Along the front and back edges of a grill's fire bowl runs a rail that stiffens the rim and also carries a wooden carving board past one end. Dimensions are from the bowl's middle. The bowl ends at 357 mm each way and its sides bulge to 229 mm; its top edges are 222 mm out and weld under the rail. A grate frame 434 mm wide comes down to rest on both rails. Cross rails join them, with outer faces at 347 mm. The board is centred at 459 mm and takes two 4.2 mm tapping screws from below through each rail, 80 mm apart along it and 212 mm out. All of the board's 10 kg may stand over one rail's tip. It works outdoors beside a charcoal fire; 4,000 are needed a year.

One flange has to lie under the grate frame and the board, and one has to hang outside the bowl, which is an angle. I use S235 stock, 30 x 30 x 2 mm, with its heel 232 mm out. The upright flange then clears the bulges by about 1 mm, and the flat one reaches 15 mm in under the grate frame.

Sawn to 887.5 mm, it runs from one end of the bowl to 530 mm beyond the middle. With 100 N at that tip, 182 mm past the cross rail, the bending stress is about 50 MPa, with the angle's sideways bending included.

The screw holes are 5.5 mm, so that the wood can swell and shrink round 4.2 mm screws. I drill the same pair at both ends, 20 mm from the heel. The rail then fits front or back, from one jig, and the spare pair does no harm under the grate.

The model, in FreeCAD:

```python
"""Rim rail, drawn upside down: the face that carries the grate and the board is at z = 0, and the heel at y = 0.

x = 0 is the rail's own middle, which lies 86.25 mm from the bowl's middle, towards the board.
"""

import FreeCAD as App
import Part
from FreeCAD import Vector

WALL = 2  # of the angle
BOWL_L = 715  # the bowl, from end to end
RIM = 30
RIM_W = 464
RAIL_END_X = 530
BOARD_X = 459
SCREW_PITCH_X, SCREW_PITCH_Y = 80, 424
SCREW_HOLE = 5.5
RAIL_L = BOWL_L / 2 + RAIL_END_X
RAIL_X = RAIL_END_X - RAIL_L / 2
RAIL_HOLES = [(end * (BOARD_X - RAIL_X) + side * SCREW_PITCH_X / 2, (RIM_W - SCREW_PITCH_Y) / 2) for end in (-1, 1) for side in (-1, 1)]


def angle_section(width, height, wall=WALL):
    # Stock angle with a sharp heel
    points = [(0, 0), (width, 0), (width, wall), (wall, wall), (wall, height), (0, height), (0, 0)]
    return Part.Face(Part.makePolygon([Vector(0, y, z) for y, z in points]))


# Drilled at both ends, so that it serves front and back; the spare holes lie under the grate
rail = angle_section(RIM, RIM).translated(Vector(-RAIL_L / 2, 0, 0)).extrude(Vector(RAIL_L, 0, 0))
holes = [Part.makeCylinder(SCREW_HOLE / 2, 3 * WALL, Vector(x, y, -WALL)) for x, y in RAIL_HOLES]

result = rail.cut(holes)
Part.show(result)
```
